- Main beam on the left of a rack-lifting robot. Datum: ground under the drive axle, x forward, y left, z up.
- Stands on the floor plate at z 29, x ±252. Battery and gearbox fill the space up to y 97.
- Carries two shaft bearings on a seat at z 184: M10 bolts at x ±103 and ±208, y 118. The rear bearing brings 886 N, the front one 684 N.
- Supported by a 40 mm pivot sleeve at x 200, z 62, and by a caster bracket at x −325, z 100 to 105.
- Two guide housings on the same seat: 32 mm spigots at (±256, 148), four M5 on 49 mm.
- M5 screws on the seat: trays (±238 and ±288, 113), (−22 and 67, 126); switch (−63 and −49, 166).
- Cranks and tracks dip to z 166 outside y 140, at x −209 to −95 and 102 to 216.
- A 60 mm square motor crosses at x 0, z 80, moving 8 mm up and down. It is put in from outside, with plugs that stand out to x 42.
- Cables cross at z 151.
- Scanner slots lie beyond x −353 and 307, from z 144 up. An outrigger for the shell is welded to the web at x 276 to 300, z 124 to 134.
- M4 on the web: converters (x −224 and −112, z 60 and 112), fuse (x −199 and −131, z 156).

Bearings and guides sit outside y 97, and the space inside is taken. A single 5 mm S235 sheet answers both: the web stands at y 97 and its top is folded outward as the seat. Laser and one bend make it, with no closed section to weld. Eight holes, the bearings' four and the trays' four at y 113, start within 5 mm of the bend, which would pull them oval, so these are drilled after bending.

The flange would foul the cranks and tracks, so it is cut back to y 138 there, 2 mm clear. It keeps its full reach to y 177 only at the two guides and the switch.

The motor needs a window of 89 × 88 mm, which leaves a 60 mm strip of web above it. With both bearings loaded, the bending moment at the window's rear edge is 84 N m. The strip alone has 5 × 60² / 6 = 3,000 mm³, so it sees 28 MPa. Six 26 mm cable holes lie along z 151. One of them, at x 20, crosses the strip and leaves about 2,500 mm³ for 71 N m, or 29 MPa.

The bearing holes are 12.5 mm, to centre M10 weld nuts, because 5 mm of sheet is too thin to thread for M10.

The model, in CadQuery:

```python
"""Left girder."""

import math
import cadquery as cq

ENDS = (-1, 1)  # rear, front
SEAM = 0.1  # root gap of welds
LENGTH = 850
WIDTH = 480
NOSE, SIDE = LENGTH / 2, WIDTH / 2
GROUND = 25  # ground clearance
SLOT_Z = (146, 214)  # scanner slots
WELD_HOLE = {6: 8, 8: 10.5, 10: 12.5}  # DIN 929: pilot holes for the collars
FLOOR_T, FRAME_T, FRAME_BEND = 4, 5, 5
FLOOR_TOP = GROUND + FLOOR_T
BAY_X = 252
WEB_IN, GIRDER_TOP, GIRDER_X, GIRDER_TIP = 97, 184, 296, {-1: 352, 1: 320}
FLANGE_Y, FLANGE_WIDE, FLANGE_POSTS, FLANGE_SWITCH = 138, 177, 226, (-84, -38)
MOTOR_WINDOW = (-37, 52, 36, 124)
CABLE_HOLE, CABLE_HOLE_Z = 26, 151
WEB_CABLE_HOLES = [(x, CABLE_HOLE_Z) for x in (-85, -50, 20, 70, 150, 228)]
CASTER_H = 100
PIVOT_X = 200
PIVOT_Z = 62
BOSS_D = 40
CHAIN_PITCH = 12.7
TEETH = 19
CHAIN_LINKS = 68
SHAFT_X = (CHAIN_LINKS - TEETH) * CHAIN_PITCH / 4
PILLOW_PITCH = 105
INSERT_L = 34.1
INSERT_SHORT = 14.3
SHAFT_END = 162
CRANK_T = 22
CRANK_SPACER = 2  # between the crank and the bearing's inner ring
PILLOW_Y = SHAFT_END - CRANK_T - CRANK_SPACER - (INSERT_L - INSERT_SHORT)
POST_X = 256
POST_Y = 148
GUIDE_PCD = 49
GUIDE_SPIGOT_D = 32
SWITCH_FOOT = [(-63, 166), (-49, 166)]
TRAY_SCREWS = [(x, 113) for x in (238, 288)]
DECK_SCREWS = [(x, 126) for x in (-22, 67)]
CONVERTERS, CONVERTER_EARS = [(-168, z) for z in (60, 112)], [(e * 56, 0) for e in ENDS]
FUSE_AT = (-165, 156)
FUSE_EARS = [(e * 34, 0) for e in ENDS]


def moved(points, *origins):
    """A hole pattern repeated at each origin."""
    return [(u + x, v + y) for x, y in origins for u, v in points]


def ring(diameter, angles):
    return [(diameter / 2 * math.cos(math.radians(a)), diameter / 2 * math.sin(math.radians(a))) for a in angles]


DIAGONALS = range(45, 360, 90)
GUIDE_HOLES = ring(GUIDE_PCD, DIAGONALS)
POSTS = [(e * POST_X, POST_Y) for e in ENDS]
PILLOW_BOLTS = [(e * SHAFT_X + k * PILLOW_PITCH / 2, PILLOW_Y) for e in ENDS for k in ENDS]

# bent sheet: flange on top, web below
bend = FRAME_BEND + FRAME_T
beam = (
    cq.Workplane("YZ")
    .moveTo(FLANGE_WIDE, GIRDER_TOP)
    .lineTo(WEB_IN + bend, GIRDER_TOP)
    .tangentArcPoint((-bend, -bend))
    .lineTo(WEB_IN, FLOOR_TOP)
    .lineTo(WEB_IN + FRAME_T, FLOOR_TOP)
    .lineTo(WEB_IN + FRAME_T, GIRDER_TOP - bend)
    .tangentArcPoint((FRAME_BEND, FRAME_BEND))
    .lineTo(FLANGE_WIDE, GIRDER_TOP - FRAME_T)
    .close()
    .extrude(NOSE, both=True)
)

# side outline with the holes of the web
rear, front = (
    [(end * x, z) for x, z in ((BAY_X, FLOOR_TOP), (BAY_X, CASTER_H), (GIRDER_TIP[end], CASTER_H), (GIRDER_TIP[end], CASTER_H + 15),
                               (GIRDER_X, SLOT_Z[0] - 3), (GIRDER_X, GIRDER_TOP))]
    for end in ENDS
)
outline = (
    cq.Workplane("XZ")
    .polyline(front + rear[::-1])
    .close()
    .pushPoints(WEB_CABLE_HOLES)
    .circle(CABLE_HOLE / 2)
    .pushPoints([(PIVOT_X, PIVOT_Z)])
    .circle(BOSS_D / 2 + SEAM)
    .pushPoints(moved(CONVERTER_EARS, *CONVERTERS) + moved(FUSE_EARS, FUSE_AT))
    .circle(4 / 2)
    .extrude(SIDE, both=True)
)
x0, x1, z0, z1 = MOTOR_WINDOW
window = (
    cq.Workplane("XZ")
    .center((x0 + x1) / 2, (z0 + z1) / 2)
    .rect(x1 - x0, z1 - z0)
    .extrude(SIDE, both=True)
    .edges("|Y")
    .fillet(10)
)
beam = beam.intersect(outline).cut(window)

# flange
top = cq.Workplane("XY", origin=(0, 0, GIRDER_TOP))
for start, end in ((-FLANGE_POSTS, FLANGE_SWITCH[0]), (FLANGE_SWITCH[1], FLANGE_POSTS)):  # the cranks swing here
    recess = (
        top.center((start + end) / 2, (FLANGE_Y + SIDE) / 2)
        .rect(end - start, SIDE - FLANGE_Y)
        .extrude(-FRAME_T)
        .edges("|Z")
        .fillet(5)
    )
    beam = beam.cut(recess)

flange_holes = (
    cq.Workplane("XY", origin=(0, 0, GIRDER_TOP))
    .pushPoints(POSTS)
    .circle((GUIDE_SPIGOT_D + 1.5) / 2)
    .pushPoints(PILLOW_BOLTS)
    .circle(WELD_HOLE[10] / 2)
    .pushPoints(moved(GUIDE_HOLES, *POSTS) + [(e * x, y) for e in ENDS for x, y in TRAY_SCREWS] + DECK_SCREWS + SWITCH_FOOT)
    .circle(5 / 2)
    .extrude(-FRAME_T)
)

result = beam.cut(flange_holes)
```
